Design the cover for the open back of a pump's crankcase. Origin on the crank axis, in the middle and 43 mm in front of the joint face; x toward the pulley, z up.

The case's flange is about 130 mm wide between z −40 and 40, and 110 mm wide beyond that, down to −47 and up to 49. It has M6 threads at x ±58, z ±33.5. The opening is 99 mm wide, from z −40.5 to 43.6. A 2 mm O-ring cord lies on a rectangle 104.5 x 89 mm with 10 mm corners, centred on z 1.

The cover carries an oil sight glass, G1/2, at the crank's level, and a drain plug, G3/8; both seal on flat washers. The connecting rods stay 13 mm inside the joint. Splashed oil inside, no pressure; spray outside. 5,000 a year.

Nothing presses on this cover but its own screws, so even walls and a flat joint matter more than strength. A380 die casting suits that.

A 5 mm flange follows the case's outline. Inside it a dome with a wall of 3.5 mm at the back and 4.2 mm at the sides rises to 15 mm from the joint, which stiffens the middle.

The O-ring groove is milled, 2.8 mm wide and 1.5 mm deep, so the 2 mm cord is squeezed by a quarter. Four 6.4 mm holes take the screws.

Both threaded bosses run inward from faces 2 mm beyond the dome, so the washers seat on flat metal and each thread has 11 mm of length. The sight glass is at the centre. The drain is at x −27, z −28; the lower edge of its thread is at z −36, so about 4 mm of oil stays in the sump when it is drained.

The model, in CadQuery:

```python
"""Rear cover. The origin is on the crank axis, 43 mm in front of the joint face; y points to the rear."""

from math import radians, tan

import cadquery as cq

REAR_Y = 43
G38, G12 = (16.66, 1.337, 15.25), (20.96, 1.814, 19)  # ISO 228 G3/8 and G1/2
STOCK = 0.5
RIM_W = 56
RIM_TOP = 49
RIM_BOTTOM = -47
LUG_R = 6.5
REAR_SCREWS = [(x, z) for x in (-58, 58) for z in (-33.5, 33.5)]
COVER_T, COVER_DOME, COVER_WALL, COVER_BOSS_H = 5, 15, 3.5, 11
GROOVE_SIZE, GROOVE_Z, GROOVE_R, GROOVE_W, GROOVE_DEPTH = (104.5, 89), 1, 10, 2.8, 1.5
COVER_PORTS = [(0, 0, G12), (-27, -28, G38)]  # sight glass and drain
PORT_Y, COVER_HOLE = REAR_Y + COVER_DOME + 2, 6.4


def rounded_rect(width, height, radius):
    return cq.Sketch().rect(width, height).vertices().fillet(radius)


def rim_outline():
    """The flange between crankcase and rear cover, with the lugs for its screws."""
    x, z = REAR_SCREWS[-1]
    half = [(RIM_W - 1, RIM_BOTTOM), (RIM_W - 0.5, -z - LUG_R), (x + LUG_R, -z - LUG_R), (x + LUG_R + 1, 0), (x + LUG_R, z + LUG_R), (RIM_W - 0.5, z + LUG_R), (RIM_W - 1.5, RIM_TOP)]
    points = [*half, *[(-u, v) for u, v in half[::-1]]]
    outline = cq.Wire.makePolygon([cq.Vector(u, v, 0) for u, v in points], close=True)
    for radius, rounded in (
        (LUG_R - 1, lambda v: abs(v.X) > x and abs(v.Y) > z),
        (10, lambda v: v.Y > RIM_TOP - 0.01),
        (7, lambda v: v.Y < RIM_BOTTOM + 0.01),
    ):
        outline = outline.fillet2D(radius, [v for v in outline.Vertices() if rounded(v)])
    return outline


def cover_flange():
    """The flange, drafted by 2 degrees, with stock on its joint face."""
    height = COVER_T + STOCK
    base = rim_outline()
    top = base.offset2D(-height * tan(radians(2)), "intersection")[0]
    wires = [
        wire.moved(cq.Workplane("XZ", origin=(0, y, 0)).plane.location)
        for wire, y in ((base, REAR_Y - STOCK), (top, REAR_Y + COVER_T))
    ]
    return cq.Workplane(obj=cq.Solid.makeLoft(wires))


def cover_dome(wall):
    """The dome's outside, or what lies a wall further in."""
    lower, upper = (
        rounded_rect(GROOVE_SIZE[0] - 3 - 2 * inset, GROOVE_SIZE[1] - 2 * inset, 16 - inset)
        for inset in (wall, wall + 3)
    )
    return (
        cq.Workplane("XZ", origin=(0, REAR_Y + 1 - wall, GROOVE_Z))
        .placeSketch(lower, upper.moved(cq.Location(cq.Vector(0, 0, 1 - COVER_DOME))))
        .loft()
        .faces(">Y")
        .edges()
        .fillet(5 - wall)
    )


def cover_casting():
    cover = cover_flange().union(cover_dome(0)).cut(cover_dome(COVER_WALL))
    for x, z, thread in COVER_PORTS:
        r = thread[0] / 2 + 4
        boss = (
            cq.Workplane("XY", origin=(x, PORT_Y, z))
            .polyline([(0, -COVER_BOSS_H), (r - 0.4, -COVER_BOSS_H), (r, -3.5), (r - 0.2, STOCK), (0, STOCK)])
            .close()
            .revolve(360, (0, 0, 0), (0, 1, 0))
        )
        cover = cover.union(boss)
    return cover


cover = cover_casting().intersect(
    cq.Workplane("XY", origin=(0, REAR_Y, 0)).box(150, PORT_Y - REAR_Y, 150, centered=(True, False, True))
)

groove, island = (
    cq.Workplane("XZ", origin=(0, REAR_Y, GROOVE_Z))
    .placeSketch(rounded_rect(GROOVE_SIZE[0] + grow, GROOVE_SIZE[1] + grow, GROOVE_R + grow / 2))
    .extrude(-GROOVE_DEPTH)
    for grow in (GROOVE_W, -GROOVE_W)
)
cover = cover.cut(groove.cut(island))

cover = cover.cut(
    cq.Workplane("XZ", origin=(0, REAR_Y + COVER_T, 0))
    .pushPoints(REAR_SCREWS)
    .circle(COVER_HOLE / 2)
    .extrude(COVER_T + 1)
)
for x, z, thread in COVER_PORTS:
    cover = cover.cut(
        cq.Workplane("XZ", origin=(x, PORT_Y, z)).circle(thread[0] / 2).extrude(COVER_BOSS_H + 1)
    )

result = cover
```
